At the end of its travel a robot carriage runs into hydraulic buffers, and this part is what each buffer hits. Measure from the buffer's axis. The buffer's steel head is 25 mm across with a 1 mm chamfer, and pushes with up to 7 kN. Behind the part is the end face of a steel block, 38 mm wide about the axis, from 4.5 mm below it to 23 mm above, with two M5 threads 10 mm deep at 11 mm either side and 14 mm up. Below that face, 1.3 mm further back, sits the plastic end cap of a guide block, which the head must not reach. The guide rail's top is 20.5 mm below the axis and has to stay clear. Four are fitted to each of 150 tracks a year.

The buffer's head hangs partly below the block that should take its push, in front of a plastic cap. A plate 8 mm thick bridges that gap. It is laser-cut from S235, then countersunk and blackened.

It is 38 mm wide like the block, and runs from 16 mm below the axis to 22 mm above. The lower edge covers the whole head and still clears the rail by 4.5 mm. About 28% of the head lies below the block, so some 1.9 kN acts 3.3 mm past the support. That is 6.4 Nm, or 16 MPa over the full width.

Two countersunk M5 screws lie flush. Their sinks start 12 mm from the axis, just outside the head's 23 mm flat, so the buffer meets an unbroken face. The screws only hold the plate in place; the push goes straight into the block.

The model, in OpenSCAD:

```openscad
// Strike plate.

$fn = 96;
eps = 0.01;

CLEAR = 5.5;  // M5

// about the buffer's axis; it shields the block's end cap
STRIKE_W = 38;
STRIKE_Z = [-16, 22];
STRIKE_T = 8;
STRIKE_R = 3;
STRIKE_BOLTS = [[-11, 14], [11, 14]];
STRIKE_SINK = 11.5;  // 90 degree countersink


module plate(x, y, t, r) {
    linear_extrude(t)
        offset(r) offset(delta = -r)
            translate([x[0], y[0]])
                square([x[1] - x[0], y[1] - y[0]]);
}

// A through hole, countersunk from the top of a plate that stands on z = 0.
module sunk_hole(d, depth, sink) {
    translate([0, 0, -eps])
        cylinder(d = d, h = depth + 2 * eps);
    translate([0, 0, depth - sink / 2])
        cylinder(r1 = 0, r2 = sink / 2 + eps, h = sink / 2 + eps);
}


difference() {
    plate([-STRIKE_W / 2, STRIKE_W / 2], STRIKE_Z, STRIKE_T, STRIKE_R);
    for (p = STRIKE_BOLTS)
        translate(p)
            sunk_hole(CLEAR, STRIKE_T, STRIKE_SINK);
}
```
